An unloading bench has a 5 mm steel top that is too thin to span between its legs. Two of these parts carry it, one along each row of legs.

Datum: x along the bench from its left end, y from its front, in mm.
1. The top reaches from x = -170 to 1,710. It is welded on above.
2. Legs 20 square stand below at x = 120, 905 and 1,270, in rows at y = 90 and 370. They are welded on and can be cut to suit.
3. A lifting pad passes through the top in a hole 212 across, centred at (1085, 230). The parts must stay clear of it.
4. Finished work of 35 kg and an 18 kg gauge may stand together anywhere, also at the right-hand end.
5. Wet parts drip coolant on the bench.
6. Eighty a year, two for each bench.

The worst place is the right-hand end, where the top reaches 440 mm past the last leg. If one bearer takes all 53 kg there, it sees 520 N x 440 mm = 229 N m.

A 40 x 40 x 2 mm box tube has a section modulus of about 3,500 mm³, so the stress is about 65 MPa, well under the 235 MPa yield of S235. In the middle of the 785 mm span the same load bends it by less than 0.4 mm.

Between its 4 mm rounded corners the tube's flat upper face gives the top a 32 mm wide seat, and the 20 mm legs land fully on its underside. Its inner side stays 14 mm clear of the pad's hole.

It is 1,550 mm long, cut square from stock; at the right the top carries its last 160 mm unaided. It has no holes, since everything is welded to it. Coating follows welding.

The model, in CadQuery:

```python
"""Top bearer. x runs from the bench's left end; y and z start at the tube's axis, which lies 90 or 370 from the bench's front."""

import cadquery as cq

BENCH_L = 1550
BEARER = 40


def box_tube(width, height, wall, length):
    """A square-cut tube along X, its corners rounded inside and out."""
    outer = cq.Workplane("YZ").rect(width, height).extrude(length).edges("|X").fillet(2 * wall)
    inner = (
        cq.Workplane("YZ")
        .rect(width - 2 * wall, height - 2 * wall)
        .extrude(length)
        .edges("|X")
        .fillet(wall)
    )
    return outer.cut(inner)


result = box_tube(BEARER, BEARER, 2, BENCH_L)
```
